A robotic mower must feel what its nose touches. The datum is the middle guide post; y runs rearward, and depths are below the fascia's flat floor.

- Posts: 9.4 mm, at (0, 0) and (±62, 34), ending at 3.7 mm, with 20 mm washers under them.
- Travel: 6 mm rearward. A knock on one corner must also register.
- Two springs, 9 mm across and 32 mm long as fitted, run rearward from (±24, -8) at a depth of 5.2 mm. Fascia fingers of 5 × 3.4 mm, reaching 16 mm down, take their rear ends. Together they push 14 N, rising to 25.
- Magnets, 6 × 3 mm, at (±47, 12). Their sensors lie on top of the floor at (±47, 18), so that the field rises as the bumper moves back.
- The shell's nose reaches y = -37. The side skirts begin at 93; there they reach 191 mm from the middle, and up to a depth of 10 mm.
- The front wheels reach forward to y = 50, between 92 and 142 mm from the middle.
- Knock: 300 N. Ground: 79 mm below the floor.
- 4,000 a year, outdoors.

A part that is knocked every day should be tough before it is stiff, so I mould it in PP with 3 mm walls. It is a band round the nose with a flat plate on top, and the plate slides under the fascia.

Three slots in the plate run on the posts and give the 6 mm. The middle slot has 2 mm of side play each way, so a knock on one corner swings the bumper about the far post and still moves a magnet. At full travel the slots meet the posts. The worst knock is one on a corner, 180 mm from the middle: it levers about the far post and loads the near one with 300 × 242 / 124 = 585 N. The pressure is then 585 / (9.4 × 3) = 21 MPa, under the 25 MPa or more at which PP yields.

Two troughs cage the springs during assembly. Windows in them let the fascia's fingers through to take the springs over. Bosses hold the magnets.

Ahead of the wheels the plate is cut back to y = 38, and clears them by 6 mm when the bumper goes straight back. A corner knock swings it further: 6 mm at the near post become 6 × 192 / 124 = 9.3 mm at the wheel's outer rollers, 130 mm from the middle, which leaves 50 - 38 - 9.3 = 2.7 mm. An edge at y = 41 would do for a straight knock, but in this swing it would run 0.3 mm into the wheel. The ends stop 8 mm short of the skirts; in such a swing the near end goes back 13 mm, and passes outside the skirt and over it. Nine teeth a side stand under the lower edge.

The part in build123d (millimetres):

```python
"""Bumper. The middle guide post, the brief's datum, stands at (0, -520) here; z runs up from the ground, and the fascia's floor lies at z = 79."""

import functools
import math
from build123d import *

WALL = 3
DRAFT, SHUT_DRAFT = 1, 4  # of walls, and of edges along which the mould's halves shut on each other
SIDES = (1, -1)  # left and right
BUMPER = [(53, -559, 3), (181, -494, 45), (209, -400, 0)]
BUMPER_Z, BUMPER_NOTCH_Z, BUMPER_END_Z, BUMPER_TOP, BUMPER_END, BUMPER_TRAVEL = 36, 45, 28, 78.6, -435, 6
BUMPER_NOTCH, COMB_Z, COMB_BACK = (-552, -456), 41, 0.6  # the comb's rail and end blocks stand back under the bumper's edge
BUMPER_BACK = [(172, -380, 0), (172, -464, 10), (162, -482, 8), (88, -482, 8), (84, -466, 8)]  # the plate's rear edge clears the wheels even when a corner knock swings it back 9.3
TEETH, TOOTH_X, TOOTH_PITCH, TOOTH_Z, TOOTH_LONG = 9, 67, 14.2, 33, 17
CORNER_TOOTH = 32  # the last tooth is turned, so that it makes no lump with the wall
BUMPER_GUIDES = [(0, -520), (62, -486)]
GUIDE_D = 9.4
BUMPER_SWING = 2  # side play of the middle slot, so that a knock on one corner swings the bumper onto its sensor
SPRING_X, SPRING_Y, SPRING_Z, SPRING_D, SPRING_FITTED = 24, -528, 73.8, 9, 32
FINGER, FINGER_Z, SPRING_CAGED = (5, 3.4), 63, SPRING_FITTED + 1  # the fascia's ramped fingers take the springs over from their troughs
BUMP_SENSOR = (47, -508)  # 9 mT at rest, 13 after 1 mm and 33 at the end of the travel; 3 mT over the rest value, at 0.7 mm, count as a knock
MAGNET_SEAT = 5.94


def cos(degrees):
    return math.cos(math.radians(degrees))


def tan(degrees):
    return math.tan(math.radians(degrees))


def pairs(places):
    """Each place, and its mirror image on the other side."""
    return [(side * p[0], *p[1:]) for p in places for side in ((1, -1) if p[0] else (1,))]


def whole(half):
    """A closed outline from its +x half."""
    return [*half, *((-p[0], *p[1:]) for p in half[::-1] if p[0])]


def oblong(width, length, r, x=0, y=0):
    return [(x + i * width / 2, y + j * length / 2, r) for i, j in ((1, -1), (1, 1), (-1, 1), (-1, -1))]


def outline(corners, z=0, grow=0):
    """A closed wire through corners (x, y, radius), anticlockwise, grown outward."""
    ends, edges = [], []
    for a, b, c in zip(corners[-1:] + corners[:-1], corners, corners[1:] + corners[:1]):
        come, go = Vector(b[0] - a[0], b[1] - a[1]).normalized(), Vector(c[0] - b[0], c[1] - b[1]).normalized()
        turn = math.degrees(math.atan2(come.cross(go).Z, come.dot(go)))
        out = Vector(come.Y + go.Y, -come.X - go.X).normalized()
        corner = Vector(b[0], b[1], z) + out * (grow / cos(turn / 2))
        r = max(b[2] + math.copysign(1, turn) * grow, 0.3) if len(b) > 2 and b[2] else 0
        reach = r * tan(abs(turn) / 2)
        ends.append((corner - come * reach, r and corner - out * math.copysign(r / cos(turn / 2) - r, turn), corner + go * reach))
    for (start, middle, end), following in zip(ends, ends[1:] + ends[:1]):
        if middle:
            edges.append(Edge.make_three_point_arc(start, middle, end))
        if (following[0] - end).length > 1e-6:
            edges.append(Edge.make_line(end, following[0]))
    return Wire(edges)


def drafted(corners, z0, z1, grow=0, draft=DRAFT):
    """A prism that has the outline at z0 and narrows toward z1."""
    if not draft:
        return Solid.extrude(Face(outline(corners, z0, grow)), (0, 0, z1 - z0))
    return Solid.make_loft([outline(corners, z0, grow), outline(corners, z1, grow - abs(z1 - z0) * tan(draft))], ruled=True)


def post(x, y, z0, z1, d, draft=0.6):
    """A round post that is d across at z0 and widens toward z1."""
    plane, high = Plane((x, y, z0), x_dir=(0.6, 0.8, 0), z_dir=(0, 0, z1 - z0)), abs(z1 - z0)
    return Solid.make_cone(d / 2, d / 2 + high * tan(draft), high, plane) if draft else Solid.make_cylinder(d / 2, high, plane)


def pin(x, y, z0, z1, d):
    return post(x, y, z0, z1, d, 0)


def rib(a, b, z0, z1, thick=2):
    """A rib from a to b that is rooted at z0."""
    along = Vector(b[0] - a[0], b[1] - a[1]).normalized() * (thick / 2)
    corners = [(p[0] + s * along.Y, p[1] - s * along.X) for p, s in ((a, 1), (b, 1), (b, -1), (a, -1))]
    return drafted(corners, z0, z1, draft=0.6)


def run_of(points):
    return Edge.make_spline(points) if len(points) > 2 else Edge.make_line(*points)


def closed(runs, place):
    """A face inside smooth runs, joined end to end by straight lines."""
    runs, edges = [[Vector(place(*p)) for p in run] for run in runs], []
    for run, following in zip(runs, runs[1:] + runs[:1]):
        edges += [run_of(run)] if len(run) > 1 else []
        edges += [Edge.make_line(run[-1], following[0])] if (run[-1] - following[0]).length > 1e-6 else []
    return Face(Wire(edges))


def across(runs, x0, x1, lift=0):
    """A side view of (y, z) runs, drawn across the machine."""
    return Solid.extrude(closed(runs, lambda y, z: (x0, y, z + lift)), (x1 - x0, 0, 0))


def bumper_form(depth, trough_draft=0.6):
    rings = [outline(whole(BUMPER), z, grow - depth) for z, grow in ((20 - depth, 0.8), (BUMPER_TOP - 3.6 - depth * 0.4, -0.4), (BUMPER_TOP - depth, -3.4 + depth * 0.45))]
    troughs = [drafted(oblong(SPRING_D + 1, SPRING_CAGED, 0, x, SPRING_Y + SPRING_CAGED / 2), SPRING_Z - SPRING_D / 2 - 0.2 - depth * 0.8, 82, depth * 0.8, -trough_draft) for x in (SPRING_X, -SPRING_X)]
    return Solid.make_loft(rings, ruled=True).cut(*troughs)


def under_bumper(lift=0):
    """All that lies below the bumper's lower edge, which is notched for the teeth."""
    start = BUMPER_NOTCH[0]
    edge = [(-620, BUMPER_Z), (start, BUMPER_Z), (start + 1.5, BUMPER_NOTCH_Z), (-340, BUMPER_NOTCH_Z), (-340, -20), (-620, -20)]
    return across([[p] for p in edge], -270, 270, lift)


def bumper_end(ahead=0):
    # The ends lean, as the mould's halves shut on each other between them
    return drafted(oblong(600, 100, 0, 0, BUMPER_END + 50), 90, 10, ahead + (90 - BUMPER_NOTCH_Z) * tan(SHUT_DRAFT), SHUT_DRAFT)


def side_view(corners, x0, x1):
    """An outline of (y, z, radius), drawn across the machine."""
    return Plane.YZ.offset(x0) * drafted(corners, 0, x1 - x0, draft=0)


def comb():
    """The left one: a rail with its end block, and teeth that point ahead."""
    (start, end), root, plate = BUMPER_NOTCH, BUMPER_NOTCH_Z + 0.5, BUMPER_TOP - WALL
    edge = [(start - 1, root + 1, 0), (start - 1, COMB_Z, 0), (end - 0.5, COMB_Z, 0), (end, BUMPER_END_Z, 4), (BUMPER_END - 1, BUMPER_END_Z, 1), (BUMPER_END - 0.7, root + 1, 0)]
    parts = [band(whole(BUMPER), root, BUMPER_END_Z - 1, 0.3 - WALL, -COMB_BACK) & side_view(edge, 0, 270)]
    front = outline(whole(BUMPER), 0, -COMB_BACK)
    behind_rail = Solid.make_loft([outline(whole(BUMPER), z, -COMB_BACK - back) for z, back in ((TOOTH_Z - 1, 0.4), (root + 2, 0.2), (plate + 1, 1.8))], ruled=True)
    for x in (TOOTH_X + k * TOOTH_PITCH for k in range(TEETH)):
        tip = min(v.Y for v in front.intersect(Edge.make_line((x, -600), (x, -420))))
        back, turn = tip + TOOTH_LONG, CORNER_TOOTH if x > BUMPER[1][0] - TOOTH_PITCH / 2 else 0
        flank = side_view([(back - 30, plate + 1, 0), (back - 30, TOOTH_Z, 0), (back, TOOTH_Z, 5), (back + 0.5, plate + 1, 0)], x - 4, x + 4)
        parts.append((rib((x, back - 28), (x, back + 2), plate + 0.3, TOOTH_Z - 0.5, 4.4) & flank).rotate(Axis((x, tip, 0), (0, 0, 1)), turn) & behind_rail)
    return parts


@functools.cache
def make_bumper():
    plate = BUMPER_TOP - WALL
    with BuildPart() as bumper:
        add(bumper_form(0))
        add([bumper_form(WALL), under_bumper()], mode=Mode.SUBTRACT)
        add([piece for part in comb() for piece in (part, part.mirror(Plane.YZ))])
        add([bumper_end(), drafted(whole(BUMPER_BACK[::-1]), plate - 1, 80, draft=0)], mode=Mode.SUBTRACT)
        add([drafted(oblong(GUIDE_D + (0.4 if x else 2 * BUMPER_SWING), GUIDE_D + 0.1 + BUMPER_TRAVEL, GUIDE_D / 2 - 0.1, x, y - BUMPER_TRAVEL / 2), plate - 1, 80, draft=0) for x, y in pairs(BUMPER_GUIDES)], mode=Mode.SUBTRACT)
        window = (FINGER[0] + 1.4, FINGER[1] + BUMPER_TRAVEL + 1.4)
        add([drafted(oblong(*window, 0, side * SPRING_X, SPRING_Y + SPRING_FITTED + (FINGER[1] - BUMPER_TRAVEL) / 2), FINGER_Z, 80, draft=-0.6) for side in SIDES], mode=Mode.SUBTRACT)
        add([post(x, y, plate - 2, plate + 1, 10) for x, y in pairs([BUMP_SENSOR])])
        add([pin(x, y, plate - 0.1, 80, MAGNET_SEAT) for x, y in pairs([BUMP_SENSOR])], mode=Mode.SUBTRACT)
    return bumper.part


def band(corners, z0, z1, inner, outer, draft=0.6):
    """A rib that is rooted at z0 and runs all round an outline."""
    return drafted(corners, z0, z1, outer, draft).cut(drafted(corners, z0, z1, inner, -draft))


result = make_bumper()
```
